We need the floor of the bay that a 315 g ball robot backs into. It lies on a 3.5° ramp. Measure on the ramp's surface from the point under the parked ball, with y toward the rear.

The housing has a recess for it, 1.3 mm deep. The recess is ±55.4 mm wide at y −4 and narrows to ±52.3 at y 55 and ±50.2 at its end, y 57. Its front edge is a curve through (0, −60), (±39, −50) and (±54, −28). The recess has a bottom only along that edge, 14 mm wide in the middle and running out toward the sides; behind it the housing is open below. Ribs below support the sides at x ±50. A level base plate closes the housing from beneath: it lies 2.25 mm under the surface at y −32, and deeper toward the rear. A land on it, x ±20 and y −40 to −33, is taped to the floor's underside.

A round parking pad, 77 mm across and 1.2 mm thick, sits in this floor with its centre at y 8, flush on top. Its underside has to stay open to a charging coil within 15 mm of the origin, to two bumps 0.5 mm deep, 19 to 29 mm to either side, and to the ribs that carry the pad under the wheels, at x ±22.5 from y −18 to 30. Wheels 4 mm wide run over the joint at x ±22.5. Indoor use, wet paws, 20,000 a year.

Wheels cross this part, so its top has to be flush with housing and pad. I make it a flat ABS moulding 1.3 mm thick, the full depth of the recess, with 0.15 mm of play round the edge. ABS needs no paint and wipes clean.

The pad is nearly as thick as the floor, so a plain pocket would leave 0.1 mm under it. A ring below the floor makes the ledge instead: its underside lies 2.15 mm under the surface, which leaves 0.95 mm beneath the pad. At its front the ring clears the base plate by 0.1 mm, so it can't go deeper. The pocket is 77.4 mm across and the opening inside it 73 mm, so the pad rests on a band 2 mm wide all round. Coil, bumps and the ribs under the wheels pass through the opening.

Outside that ring the underside is flat, which leaves room for adhesive on the recess and on the base plate's land, and lets the side ribs bear. The rear corners are cut back by 2 mm.

The part in FreeCAD (millimetres):

```python
"""Bay floor. On the ramp's plane, its face at z = 0."""

import math
import FreeCAD as App
import Part
from FreeCAD import Vector


def cos(degrees):
    return math.cos(math.radians(degrees))


def tan(degrees):
    return math.tan(math.radians(degrees))


DRAFT = 0.6
RAMP, BALL_Y = 3.5, -30  # the base is a wedge, 2.2 high at the lip that the ball climbs
BASE_PLAN = [(0, -93), (14, -92), (28, -88.5), (41, -82), (51, -72), (57, -59), (60.3, -44), (62.3, -28), (63.6, -12), (64.7, 4), (65.8, 20), (66.8, 36),
             (67, 47), (64.5, 56), (58, 63), (49, 70.5), (38, 75), (26, 78), (13, 79.3), (0, 79.6)]  # its right half
BAY_HALF = 55.5
BAY_DRAFT = 3
BAY_BACK = 27
JAMB_Y = -34
RIM_W = 2.8
FLOOR_T = 1.3
PAD_D = 77
PAD_T = 1.2
PAD_Y = -22


def bay_half(y):
    return BAY_HALF - (y - JAMB_Y) * tan(BAY_DRAFT)


def post(d, root, tip, x=0, y=0, draft=DRAFT):
    """A round boss, or the pin that forms a hole."""
    high = abs(tip - root)
    return Part.makeCone(d / 2 + high * tan(draft), d / 2, high, Vector(x, y, root), Vector(0, 0, tip - root))


def base_stations():
    """Round the base: each point and its outward normal."""
    points = [Vector(x, y, 0) for x, y in BASE_PLAN]
    line = Part.BSplineCurve()
    line.interpolate(Points=points, InitialTangent=Vector(1, 0, 0), FinalTangent=Vector(-1, 0, 0))
    for point, knot in zip(points, line.getKnots()):  # the spline has a knot at each point
        way = line.tangent(knot)[0]
        yield point, Vector(way.y, -way.x, 0)


def floor_plan(gap):
    """The outline of the bay's floor, on the ramp."""
    lay = lambda x, y: Vector(x, (y - BALL_Y) / cos(RAMP), 0)
    rim = [point - normal * (RIM_W + gap) for point, normal in base_stations() if point.y < JAMB_Y]
    rim = [(min(p.x, bay_half(p.y) - 0.3 - gap), p.y) for p in rim]  # it lifts out between the jambs
    front = [lay(-x, y) for x, y in rim[:0:-1]] + [lay(x, y) for x, y in rim]
    side = [lay(bay_half(y) - 0.1 - gap - trim, y - gap) for y, trim in ((JAMB_Y, 0), (BAY_BACK - 2, 0), (BAY_BACK - 0.1, 2))]
    back = [front[-1], *side, *[Vector(-p.x, p.y, 0) for p in side[::-1]], front[0]]
    curve = Part.BSplineCurve()
    curve.interpolate(front)
    return Part.Face(Part.Wire([curve.toShape(), *[Part.LineSegment(a, b).toShape() for a, b in zip(back, back[1:])]]))


centre = PAD_Y - BALL_Y
floor = floor_plan(0.15).extrude(Vector(0, 0, -FLOOR_T))
floor = floor.fuse(post(PAD_D + 3, -1, -PAD_T - 0.95, 0, centre)).removeSplitter()  # ledge for the pad
floor = floor.cut(post(PAD_D + 0.4, 0, -PAD_T, 0, centre))
floor = floor.cut(post(PAD_D - 4, 0, -4, 0, centre))

result = floor.removeSplitter()
Part.show(result)
```
